- Draws the six leaves of a trailer spring together and locates the spring on its axle.
- Datum: the top face of the pack. The leaves are 47.94 mm thick together, with 8.5 mm holes in line.
- Above the datum, the axle seat has a 14 mm hole, 8 mm deep, which the part must engage.
- Underneath goes a plain M8 nut, 6.8 mm high, tightened to 20 Nm. The thread is punched behind it, so at least 2.5 mm must show.
- The clamp plate below has a 25 mm through hole.
- A press bears on the top during tightening, so no spanner is needed there.
- Once fitted, U-bolts take over most of the clamping.
- Salt water. 20,000 a year.

The top end has two jobs: to hold the pack and to act as a dowel. A plain round head does both, 12.7 mm across for the 14 mm hole and 6.5 mm high for its 8 mm depth. A 1 mm radius on the crown leads it into the seat.

The shank is 60 mm long. Pack and nut take 54.7 mm, which leaves 5.3 mm to punch, and the tip has a 0.8 mm chamfer to start the nut.

At 20 Nm the pull is about 20 / (0.2 × 0.008) = 12.5 kN, or 340 MPa on the M8 thread. Class 8.8 yields at 640, so the bolt is cold headed from 23MnB4, thread rolled and hardened, with a black zinc flake coat against salt. The 0.25 mm radius under the head strengthens the neck and just fits the clearance in the 8.5 mm hole.

The model, in FreeCAD:

```python
"""Centre bolt. The origin is under the head, the shank points down."""

import FreeCAD as App
import Part
from FreeCAD import Vector

BOLT_D = 8  # M8
BOLT_L = 60
BOLT_HEAD_D = 12.7  # 1/2 inch dowel for the hole in the axle seat
BOLT_HEAD_H = 6.5
BOLT_HEAD_R = 1
BOLT_NECK_R = 0.25
BOLT_CHAMFER = 0.8


def circular_edges(shape, radius, z):
    """Circular edges of the given radius at height z."""
    return [
        e
        for e in shape.Edges
        if isinstance(e.Curve, Part.Circle)
        and abs(e.Curve.Radius - radius) < 1e-6
        and abs(e.Curve.Center.z - z) < 1e-6
    ]


head = Part.makeCylinder(BOLT_HEAD_D / 2, BOLT_HEAD_H)
shank = Part.makeCylinder(BOLT_D / 2, BOLT_L, Vector(0, 0, -BOLT_L))

bolt = head.fuse(shank).removeSplitter()
bolt = bolt.makeFillet(BOLT_HEAD_R, circular_edges(bolt, BOLT_HEAD_D / 2, BOLT_HEAD_H))
bolt = bolt.makeFillet(BOLT_NECK_R, circular_edges(bolt, BOLT_D / 2, 0))
bolt = bolt.makeChamfer(BOLT_CHAMFER, circular_edges(bolt, BOLT_D / 2, -BOLT_L))

result = bolt
Part.show(result)
```
